A strut pushes up a robot's cargo box through a 12 mm pin. Two of these lugs, one on each side of the strut's 20 mm wide eye, hold the pin to a cross beam. I need 100 a year.

Work from the pin's axis. The beam's flat face is 21 mm away, and the beam is 30 mm high and centred on the pin's height. It has two 5.5 mm through holes for each lug, 8 mm above and below that height and 15.5 mm to either side of the eye's middle. The box's floor is 15 mm below the pin, and a conveyor starts 22 mm above it.

The strut pushes toward the beam and 30 to 35° upward, with 3.1 kN at most for the pair. The pin turns a little as the box tilts. Outdoor air, some damp.

Each lug takes 1.55 kN. It is a flat shape with holes, so I cut it by laser from 10 mm 6061-T6, ream the pin hole and tap the threads in one jig, and anodise it.

The 12 mm hole bears on 10 mm of thickness: 1,550/120 = 13 MPa. At least 8 mm of metal stays between it and the lug's edges, but only 3.2 mm between it and the ends of the two 4.2 mm tapping holes. Even if just the 5.8 mm of thickness beside those holes bore the pin, that would be 22 MPa, which 6061-T6 carries easily. The lug is 28 mm high, which keeps it 1 mm above the floor and within the beam's face. With the lugs' inner faces 21 mm apart, the eye has 0.5 mm on each side.

Two M5 screws come through the beam into threads 11.5 mm deep in the lug's back. They see little pull. At 35° the upward part, 0.89 kN at 21 mm, tries to tip the lug with 18.7 N m. The part that presses it on the beam, 1.27 kN at 12 mm from the edge of contact (the corners are rounded by 2 mm), holds it with 15.2 N m. The lower screw, 20 mm from that edge, takes the other 3.5 N m with less than 0.2 kN.

The model, in build123d:

```python
"""Head lug."""

from build123d import *

THICK = 10
COARSE = {3: 0.5, 4: 0.7, 5: 0.8, 6: 1, 8: 1.25, 12: 1.75}
BEAM_W = 20
BEAM_BOLTS = (-8, 8)
HEAD_PIN = (-379, 140)
PIN_D = 12
BEAM_Y = (-410, 62)
X = Vector(1, 0, 0)
Y = Vector(0, 1, 0)
UNDER = (Align.CENTER, Align.CENTER, Align.MAX)
CUT = Mode.SUBTRACT


def at(point, way, across=None):
    """A place whose z points along way."""
    return Plane(origin=point, x_dir=across or (Y if abs(way.X) > 0.9 else X), z_dir=way).location


def holes(mouths, out, d, depth):
    """Holes into a face that looks along out."""
    with Locations(*(at(mouth, out) for mouth in mouths)):
        Cylinder(d / 2, depth, align=UNDER, mode=CUT)


def tapped(mouths, out, d, depth):
    """Blind threads, drilled three pitches deeper."""
    holes(mouths, out, d, depth)
    holes(mouths, out, d - COARSE[d], depth + 3 * COARSE[d])


def outline(points, radius=0):
    area = sum(a[0] * b[1] - a[1] * b[0] for a, b in zip(points, [*points[1:], points[0]]))
    with BuildSketch() as sketch:
        Polygon(*(points if area > 0 else points[::-1]), align=None)
        if radius:
            fillet(sketch.vertices(), radius)
    return sketch.sketch


def pad(sketch, axis, low, high, mode=Mode.ADD):
    """Extrudes a sketch between two values along X, Y or Z."""
    plane = Plane.YZ.offset(low) if axis is X else Plane.XZ.offset(-low) if axis is Y else Plane.XY.offset(low)
    extrude(plane * sketch, high - low, dir=axis, mode=mode)


back = BEAM_Y[0] + BEAM_W / 2 - HEAD_PIN[0]
with BuildPart() as lug:
    pad(outline([(back, -14), (7, -14), (14, -7), (14, 7), (7, 14), (back, 14)], 2), X, 0, THICK)
    holes([(THICK, 0, 0)], X, PIN_D, THICK)
    tapped([(THICK / 2, back, z) for z in BEAM_BOLTS], -Y, 5, 11.5)

result = lug.part
```
